A soft vest carries a pull strap down its right chest, which tries to lift the panel with 76 N at worst. Your part anchors it round the ribs, and also sets the vest's girth.

Datum: the friction bar of the side buckle's plug, slots 4 mm high and 39 wide. From there the way rises 24°, runs straight for 12 mm, then turns 77° round the ribs on a 40 mm radius, which takes 59 mm of strap and ends on the chest panel's inner face. The pull strap, 38 mm wide, crosses 55 mm beyond that, on the panel's outer face. A rib pad, worked on separately, adds grip at the bend if your part is drawn to 70 N. From the middle size it must let out 40 mm and still be easy to grip, and it must never run out of the buckle.

Anchor and adjuster can be one length of 38 mm polyester webbing. It fits the 39 mm slot and holds in the plug by friction.

At the front it lies 76 mm along the panel's inner face. That reaches just past the far edge of the pull strap, so a box stitch through the panel joins the two directly and the cloth between them isn't what carries the 76 N.

At the rear it goes round the friction bar and back over itself as a tail of about 101 mm. Let out by 40, it still leaves 61 mm to grip. The tail curves 45° round with the ribs, but the strap under it turns 77°, so as drawn the tail's end stands about 28 mm off the panel's outer face and can catch. Before it is made, add two elastic keepers, 20 mm wide. One is sewn to the panel's outer face, just inside its edge, and holds down the 45 mm or so of tail that lie past that edge. The other slides over strap and tail, and holds them together when the strap is let out so far that the tail's end no longer reaches the first. The end is doubled, folded back and tacked into four plies: 4 × 1.5 = 6 mm, which can't pass a 4 mm slot.

Cut straight by laser, it takes about 360 mm of webbing, and the sealed ends don't fray in the buckle.

The model, in build123d:

```python
"""Girth strap right. From behind the pull strap's root back to the side buckle's plug, where it is drawn to size.

The origin isn't the friction bar: the solid is built from the tail's free end, which lies flat in the xy plane at y = -212.
result.at * result puts it on the wearer, who faces +y with his right at +x; there the bar's middle is at (181, 30, 1234).
"""

import copy
import math
from typing import NamedTuple
from build123d import *

WIDE = 38
WEB = 1.5
CLOTH = 1
EVA = 4
FOLD = 2.25  # tightest fold of webbing, at its middle
PLY = WEB + 0.02  # from one layer of webbing to the next
VEST_AT = (0, -158, 1068)
BACK = (80, (16, 150), 45, (-22, 330), 38, (-38, 90))
WING_ROOT, WING_SPLAY = (102, 471), 18  # in the flat: where the strap's line enters the shoulder, and its lean outward
SHOULDER_REAR, SHOULDER_TOP, SHOULDER_FRONT = (-50, 60), 58, (-85, 100)
FOOT = 7
TACK = 30
EYE_SLOPE, EYE_PULL = 30, 2  # sewn eyes: slope, and how far the bar lies off their middle
BAR, SLOT = 4, 4  # of all buckles; their slots are 1 wider than the webbing
RISE = 5.3  # from the middle of a strap up to the middle of its buckle
BUCKLE_L = 63
GUSSET_AT = (75, 64)
GUSSET = (15, (-50, 12), 40)
GUSSET_RISE = 24
FLANK, FLANK_RADIUS, SIDE_BUCKLE_Y = 176, 50, -18
SIDE_TAIL, FRONT_RADIUS, FRONT_LAP = (30, (45, 50), 32), 40, 76  # each tail is long enough to let out to size 56 and still be gripped; the lap reaches behind the pull strap


class Bend(NamedTuple):
    """One rolled bend in the flat: a point of the line where it starts, the way across it, angle (+ folds up) and radius."""
    start: Vector
    across: Vector
    angle: float
    radius: float

    @property
    def width(self):
        return math.radians(abs(self.angle)) * self.radius

    def depth(self, point):
        return (Vector(point) - self.start).dot(self.across)

    def line(self, depth):
        return Plane(self.start + self.across * depth, z_dir=self.across)

    def move(self, depth):
        """What the bend does to all that lies so deep into it."""
        axis = Plane(self.start + Vector(0, 0, math.copysign(self.radius, self.angle)), self.across, (0, 0, 1)).location
        return axis * Rot(0, -self.angle * depth / self.width, 0) * Pos(-depth, 0, 0) * axis.inverse()


class Lay:
    """The middle surface of a cut as it is worn: flat runs and rolled bends, drawn by a pen that sets out along +y."""

    def __init__(self, at=Location()):
        self.at, self.steps, self.bends, self.first, self.pen, self.way = at, [], [], 0, Vector(), Vector(0, 1)

    def go(self, *steps):
        """A number runs straight on; (angle, radius) bends; (angle, radius, skew) bends about a slanted line."""
        self.steps = [*self.steps, *steps]
        for step in steps:
            if isinstance(step, tuple):
                skew = step[2] if len(step) > 2 else 0
                self.bends.append(Bend(self.pen, self.way.rotate(Axis.Z, skew), *step[:2]))
                step = self.bends[-1].width / math.cos(math.radians(skew))
            self.pen = self.pen + self.way * step
        return self

    def jump(self, point, heading):
        self.pen, self.way = Vector(point), Vector(0, 1).rotate(Axis.Z, heading)
        return self

    def until(self, point, normal=None, short=0):
        """Straight on, until abreast of the point, or until the plane through it is met."""
        here = Plane(self.frame())
        normal = Vector(normal or here.y_dir)
        return self.go((Vector(point) - here.origin).dot(normal) / here.y_dir.dot(normal) - short)

    def onto(self, frame, radius):
        """Straight on, then one bend that lands on the xy plane of that frame."""
        here, there = Plane(self.frame()), Plane(frame)
        lean = Vector(there.z_dir.dot(here.x_dir), there.z_dir.dot(here.y_dir))
        angle = -math.copysign(here.z_dir.get_angle(there.z_dir), lean.Y)
        skew = math.atan(-lean.X / lean.Y)
        self.until(there.origin, there.z_dir, radius * math.tan(math.radians(abs(angle)) / 2) / math.cos(skew))
        return self.go((angle, radius, math.degrees(skew)))

    def led_by(self, *steps):
        """These steps come before the start, counted outward from it."""
        lead = Lay().go(*steps[::-1])
        bends = [b._replace(start=b.start - lead.pen) for b in lead.bends]
        for bend in bends[::-1]:
            self.at = self.at * bend.move(bend.width).inverse()
        self.bends, self.first = bends + self.bends, -lead.pen.Y
        return self

    def fold(self, point):
        """Where the bends take a point of the flat, in the piece's own coordinates."""
        moved = Location()
        for bend in self.bends:
            if (depth := bend.depth(point)) <= 0:
                break
            moved = moved * bend.move(min(depth, bend.width))
        return moved * Pos(Vector(point))

    def frame(self, point=None, way=None):
        """On the wearer, at the pen or at a point of the flat: y along the way, z out of the cloth."""
        way = way or self.way
        return self.at * self.fold(self.pen if point is None else point) * Rot(0, 0, math.degrees(math.atan2(-way.X, way.Y)))

    def carry(self, point, height):
        """The same spot in the flat of a layer that lies so much further out."""
        return sum((b.across * (-math.radians(b.angle) * height * min(max(b.depth(point) / b.width, 0), 1)) for b in self.bends), Vector(point))

    def layer(self, height):
        other = copy.copy(self)
        other.at, other.pen = self.at * Pos(0, 0, height), self.carry(self.pen, height)
        other.bends = [b._replace(start=self.carry(b.start, height), radius=b.radius - math.copysign(1, b.angle) * height) for b in self.bends]
        return other

    def mirrored(self):
        other = copy.copy(self)
        flip = lambda v: Vector(-v.X, v.Y)
        other.at, other.bends = left(self.at), [b._replace(start=flip(b.start), across=flip(b.across)) for b in self.bends]
        return other


def left(place):
    """The same place on the wearer's left, for a piece that is mirrored or is symmetric about its own yz plane."""
    p = Plane(place)
    return Plane((-p.origin.X, p.origin.Y, p.origin.Z), (p.x_dir.X, -p.x_dir.Y, -p.x_dir.Z), (-p.z_dir.X, p.z_dir.Y, p.z_dir.Z)).location


def divide(faces, plane):
    """The faces behind a line of the flat, and those beyond it."""
    parts = [[], []]
    for face in faces:
        box = plane.to_local_coords(face).bounding_box()
        if box.max.Z < 1e-4 or box.min.Z > -1e-4:
            parts[box.max.Z >= 1e-4].append(face)
        else:
            for k, keep in enumerate((Keep.BOTTOM, Keep.TOP)):
                parts[k] += Compound(cut if isinstance(cut := face.split(plane, keep), list) else [cut]).faces()
    return parts


def rolled(face, bend, middle, height):
    """A face of the flat, wrapped round the axis of its bend, at that height over the middle surface."""
    flat = Plane(bend.start + bend.across * middle, bend.across, (0, 0, 1))
    up = math.copysign(1, bend.angle)
    local, r = flat.to_local_coords(face), bend.radius - up * height

    def shadow(edge):
        span = edge @ 1 - edge @ 0
        count = 1 if edge.geom_type == GeomType.LINE and min(abs(span.X), abs(span.Y)) < 1e-5 else 16
        points = [(r * math.sin(p.X / bend.radius), p.Y, height - up) for p in (edge @ (k / count) for k in range(count + 1))]
        return Edge.make_line(*points) if count == 1 else Edge.make_spline(points)

    seen = Face(Wire([shadow(e) for e in local.outer_wire().edges()]), [Wire([shadow(e) for e in w.edges()]) for w in local.inner_wires()])
    box = local.bounding_box()
    arc = Edge.make_three_point_arc((-r, box.min.Y - 1, height + up * r), (0, box.min.Y - 1, height), (r, box.min.Y - 1, height + up * r))
    drum = Face.extrude(arc, (0, box.size.Y + 2, 0))
    return bend.move(middle) * flat.location * (drum & Solid.extrude(seen, (0, 0, up * r))).face()


def draped(pattern, lay, thickness):
    """The solid of a flat pattern, rolled over the bends of its lay."""
    rest, moved, faces, under = list(pattern.faces()), Location(), [], -thickness / 2
    for bend in lay.bends:
        flat, rest = divide(rest, bend.line(0))
        faces += [moved * Pos(0, 0, under) * f for f in flat]
        parts = math.ceil(abs(bend.angle) / 100)
        for k in range(parts):
            zone, rest = divide(rest, bend.line(bend.width * (k + 1) / parts))
            faces += [moved * rolled(f, bend, bend.width * (k + 0.5) / parts, under) for f in zone]
        moved = moved * bend.move(bend.width)
    skin = Shell(faces + [moved * Pos(0, 0, under) * f for f in rest])
    corner = Plane(lay.fold(pattern.vertices()[0].center()))
    point = corner.origin + corner.z_dir * under
    facing = skin.faces().sort_by(lambda f: f.distance_to(point))[0].normal_at(point).dot(corner.z_dir)
    return Solid.thicken(skin, math.copysign(thickness, facing))


def cut_from(part, pattern, lay, thickness, twin=False):
    """The piece keeps its flat pattern and its bends for the cutting room, and its place on the wearer."""
    part.pattern, part.lay, part.thickness, part.twin, part.at = pattern, lay, thickness, twin, lay.at
    return part


def panel(pattern, lay, thickness, twin=False):
    """A piece of any outline. twin: the pattern is the right half of a symmetric piece."""
    with BuildPart() as piece:
        add(draped(pattern, lay, thickness))
        if twin:
            mirror(about=Plane.YZ)
    return cut_from(piece.part, pattern, lay, thickness, twin)


def strap(lay, width, thickness=WEB):
    """A straight length of webbing, tape or foam, as long as its lay."""
    with BuildSketch() as pattern:
        with Locations((0, (lay.first + lay.pen.Y) / 2)):
            Rectangle(width, lay.pen.Y - lay.first)
    if any(abs(b.across.X) > 1e-6 for b in lay.bends):
        return panel(pattern.sketch, lay, thickness)
    stations = [lay.first, *(b.start.Y + b.width * k / 2 for b in lay.bends for k in range(3)), lay.pen.Y]
    faces = [[Plane.YZ.to_local_coords((lay.fold((0, s)) * Pos(0, 0, side * thickness / 2)).position) for s in stations] for side in (-1, 1)]
    with BuildPart() as piece:
        with BuildSketch(Plane.YZ):
            with BuildLine():
                for points in faces:
                    for k in range(0, len(points), 3):
                        Line(points[k:k + 2])
                    for k in range(1, len(points) - 1, 3):
                        ThreePointArc(points[k:k + 3])
                for end in (0, -1):
                    Line(faces[0][end], faces[1][end])
            make_face()
        extrude(amount=width / 2, both=True)
    return cut_from(piece.part, pattern.sketch, lay, thickness)


def eye(radius=RISE, plies=1):
    """A sewn eye: round the bar and back down onto so many plies. The lap follows."""
    slope = math.radians(EYE_SLOPE)
    return (180 + EYE_SLOPE, radius), (2 * radius - plies * PLY - (radius + FOLD) * (1 - math.cos(slope))) / math.sin(slope), (-EYE_SLOPE, FOLD)


def eye_length(radius=RISE, plies=1):
    """From the middle of such an eye to where its lap begins."""
    slope = math.radians(EYE_SLOPE)
    return (radius + FOLD) * math.sin(slope) + eye(radius, plies)[1] * math.cos(slope)


def threaded():
    """From under a friction bar: up behind it, over it, down, and back out between the end bar and the strap itself."""
    over, under = BAR + 0.6, 3
    return over - under, (90, under), RISE - under, (180, over), RISE - FOLD - PLY, (-90, FOLD)


def sewn_stop():
    """A threaded strap's end, doubled, folded back as one and tacked: four plies, 6 thick, which can't pass a buckle's slot of 4."""
    turn, outer = 180 + EYE_SLOPE, FOLD + PLY
    slope = eye(outer, 3)[1]
    fourth_ply = (-turn, outer), slope, (EYE_SLOPE, FOLD), FOOT
    third_ply = (EYE_SLOPE, FOLD), eye(FOLD)[1], (-turn, FOLD), eye_length(FOLD) + FOOT
    second_ply = (-EYE_SLOPE, outer), slope, (turn, FOLD), eye_length(outer, 3) + FOOT
    return *fourth_ply, *third_ply, *second_ply


ACROSS = Rot(0, 0, -90)
VEST = Lay(Plane(VEST_AT, (1, 0, 0), (0, -1, 0)).location).go(*BACK).jump(WING_ROOT, -WING_SPLAY).go(SHOULDER_REAR, SHOULDER_TOP, SHOULDER_FRONT)
TOP_FROM = VEST.bends[-2].width  # stations along a wing
TOP_TO = TOP_FROM + SHOULDER_TOP
CHEST = TOP_TO + VEST.bends[-1].width
ON = WEB / 2
INNER = -CLOTH - EVA - CLOTH / 2
INSIDE = INNER - CLOTH / 2


def wing(out, along):
    return Vector(WING_ROOT) + Vector(out, along).rotate(Axis.Z, -WING_SPLAY)


def on_wing(out, along, height=0):
    return VEST.frame(wing(out, along)) * Pos(0, 0, height)


def on_back(point, height=0):
    return VEST.frame(point, Vector(0, 1)) * Pos(0, 0, height)


BUCKLE_BARS = BUCKLE_L - BAR  # from the socket's bar to the plug's end bar
BUCKLE_GRIP = BUCKLE_BARS - BAR - SLOT  # and to its friction bar
GUSSET_LAY = Lay(on_back(GUSSET_AT, INSIDE - CLOTH / 2) * ACROSS).go(*GUSSET)
GUSSET_TIP = Vector(-GUSSET_LAY.pen.Y * math.tan(math.radians(GUSSET_RISE)), GUSSET_LAY.pen.Y)
SIDE_LAY = Lay(GUSSET_LAY.frame(GUSSET_TIP) * Rot(0, 0, GUSSET_RISE) * Pos(0, -TACK, (CLOTH + WEB) / 2))
SIDE_LAY.onto(Plane.YZ.offset(FLANK).location, FLANK_RADIUS).until((0, SIDE_BUCKLE_Y, 0), (0, 1, 0))
SIDE_BUCKLE = SIDE_LAY.frame() * Pos(0, EYE_PULL, RISE)


def girth_lay(lap, under=0):
    """From the side buckle's plug round the ribs, and along the chest panel's inner face; under: how far it starts inside the strap."""
    return Lay(SIDE_BUCKLE * Pos(0, BUCKLE_GRIP, -RISE - under)).onto(on_wing(0, CHEST + 1, INSIDE - ON), FRONT_RADIUS).go(lap)


result = strap(girth_lay(FRONT_LAP).led_by(*threaded(), *SIDE_TAIL, *sewn_stop()), WIDE)
```
